- Leads up to three wires from a servo stator's circuit board past the turning brake, and holds the socket they end in.
- Datum: motor axis, and the board's rear face.
- Board: 1.6 mm thick, two 1.5 mm holes 27.2 mm from the axis, 2.2 mm to each side of the duct's middle.
- Coil terminals: 1 mm pins soldered into the board, 0.9 mm proud of its rear face, 26.9 mm out from the axis and 7 mm to each side of the duct's middle.
- Leads: 1.6 mm across, rising from pads 19.6 to 24.2 mm from the axis.
- Socket: 4 x 10 mm section, its middle 25.2 mm from the axis, front end 26.9 mm above the board, held over 8.5 mm. A plug is pushed into it from behind.
- Brake: turning flange 40 mm across from 8.4 mm up, armature 43 mm from 11.4 mm, fixed body 44 mm from 13.9 mm.
- Housing bore: 61 mm, earthed; 3 mm through air from lead to metal at 480 V.
- 155 °C. 20,000 a year.

The space between brake and housing is only 8.5 mm, and loose leads could touch the armature. So the duct is a trough with its back to the brake and its open side outward. Leads in line with the socket keep 4.3 mm from the housing. But nothing shuts the open side: a loose lead only 0.3 mm too long could bow out by 1.4 mm, to 2.9 mm from the housing, and 3 mm is needed. So the leads are laid on the floor and covered with epoxy for 155 °C from wall to wall, from 10 mm above the board up to the socket's step, before the stator goes into the housing. There they keep 4.3 mm or more.

The floor is 0.8 mm thick and clears the brake body by 0.4 mm. The side walls are 1.2 mm. Below 7.5 mm the floor is left out, so the leads can bend in from their pads.

The trough narrows at 26.9 mm, and that step takes the push of the plug. Above it the socket is bonded in. A foot with two 1.4 mm pegs stands on the board and is bonded to it with epoxy, as the pegs alone would not hold when the plug is pulled.

Straight down to the board, the side walls would pass the coil terminals with only 0.28 mm to spare, and would stand on their solder. So the lowest 1.5 mm of both walls is cut back by 0.6 mm on the outside, flush with the foot. That leaves 0.9 mm beside each pin. The walls are only 0.4 to 0.5 mm thick there, which will do over so short a height, as the duct stands on its foot.

It is moulded in PPS-GF40. Both ends of the trough lean 5°, so the mould's halves shut on a slope and do not scrape.

The model, in CadQuery:

```python
"""Lead duct. A trough that stands on the ring board with its back to the brake's armature, and carries a socket into the rear housing."""

import math

import cadquery as cq

HOUSING_Z, HOUSING_L = 20.5, 112
REAR_Z = HOUSING_Z + HOUSING_L
STACK_Z, SHEET_T, SHEETS = 43, 0.5, 70
STACK_L = SHEETS * SHEET_T
MOULD_DRAFT = 0.6
BOARD_SEAT_H = 11
BOARD_Z = STACK_Z + STACK_L + BOARD_SEAT_H
BOARD_T = 1.6
BOARD_PEG_D = 1.4
SOCKET_R = 25.2
SOCKET_T = 4
SOCKET_W = 10
SOCKET_Z = REAR_Z - 15
SOCKET_HELD = 8.5
DUCT_FLOOR, DUCT_WALL, DUCT_OPEN, DUCT_FOOT = 0.8, 1.2, 7.5, 2  # the floor starts above the leads' bend
DUCT_SHUT_OFF, DUCT_WINDOW_W = 5, SOCKET_W + 0.3  # degrees by which both ends of the trough lean, where the mould's halves shut on each other
DUCT_PEG_R, DUCT_PEG_Y = SOCKET_R + SOCKET_T / 2, 2.2
DUCT_RELIEF_H = 1.5  # the coil terminals stand 0.9 proud of the board
ON_FLOOR = (True, True, False)
DUCT_Z = BOARD_Z + BOARD_T
DUCT_STOP, DUCT_L = SOCKET_Z - DUCT_Z, SOCKET_Z + SOCKET_HELD - DUCT_Z
DUCT_ENDS = (
    cq.Plane(cq.Location((SOCKET_R - SOCKET_T / 2, 0, DUCT_OPEN), (0, DUCT_SHUT_OFF, 0))),
    cq.Plane(cq.Location((DUCT_PEG_R, 0, DUCT_L), (0, -DUCT_SHUT_OFF, 0))),
)  # at the window, at the socket

floor, wide = SOCKET_R - SOCKET_T / 2, SOCKET_W + 2 * DUCT_WALL + 0.1
duct = (
    cq.Workplane("YZ", origin=(DUCT_PEG_R, 0, 0))
    .center(0, DUCT_L / 2)
    .rect(wide, DUCT_L)
    .extrude(floor - DUCT_FLOOR - DUCT_PEG_R, taper=MOULD_DRAFT)
    .cut(cq.Workplane(DUCT_ENDS[1]).box(50, 50, 50, centered=ON_FLOOR))
)

# the trough, in which epoxy covers the leads, drawn in at the stop that takes the plug's push
stops = (
    cq.Workplane("YZ", origin=(floor, 0, 0))
    .pushPoints([(y, DUCT_STOP - DUCT_WALL / 2) for y in (-SOCKET_W / 2, SOCKET_W / 2)])
    .rect(1.8, DUCT_WALL)
    .extrude(SOCKET_T, taper=MOULD_DRAFT)
)
trough = (
    cq.Workplane("YZ", origin=(floor, 0, 0))
    .center(0, DUCT_L / 2)
    .rect(SOCKET_W + 0.1, DUCT_L + 2)
    .extrude(SOCKET_T, taper=-MOULD_DRAFT)
    .cut(stops)
)
duct = duct.cut(trough)

# window for the leads, drafted toward the back
window = (
    cq.Workplane("YZ", origin=(DUCT_PEG_R, 0, 0))
    .rect(DUCT_WINDOW_W, DUCT_L)
    .extrude(-2 * SOCKET_T, taper=-MOULD_DRAFT)
    .cut(cq.Workplane(DUCT_ENDS[0]).box(50, 50, 50, centered=ON_FLOOR))
)
duct = duct.cut(window)

# foot with two pegs
foot = cq.Workplane(origin=(DUCT_PEG_R, 0, 0)).box(
    DUCT_FOOT, wide - DUCT_WALL, DUCT_FOOT, centered=ON_FLOOR
)
duct = duct.union(foot)

# walls cut back flush with the foot, clear of the coil terminals' solder
draft = 2 * 2 * SOCKET_T * math.tan(math.radians(MOULD_DRAFT))  # added to the width at the back
relief = (
    cq.Workplane("YZ", origin=(DUCT_PEG_R - 2 * SOCKET_T, 0, 0))
    .pushPoints([(-wide / 2, 0), (wide / 2, 0)])
    .rect(DUCT_WALL + draft, 2 * DUCT_RELIEF_H + draft)
    .extrude(2 * SOCKET_T, taper=MOULD_DRAFT)
)
duct = duct.cut(relief)

peg = cq.Solid.makeCone(BOARD_PEG_D / 2 - 0.1, BOARD_PEG_D / 2, BOARD_T - 0.1)
pegs = (
    cq.Workplane(origin=(DUCT_PEG_R, 0, 0.1 - BOARD_T))
    .pushPoints([(0, y) for y in (-DUCT_PEG_Y, DUCT_PEG_Y)])
    .eachpoint(lambda loc: peg.moved(loc))
)
duct = duct.union(pegs)

result = duct
```
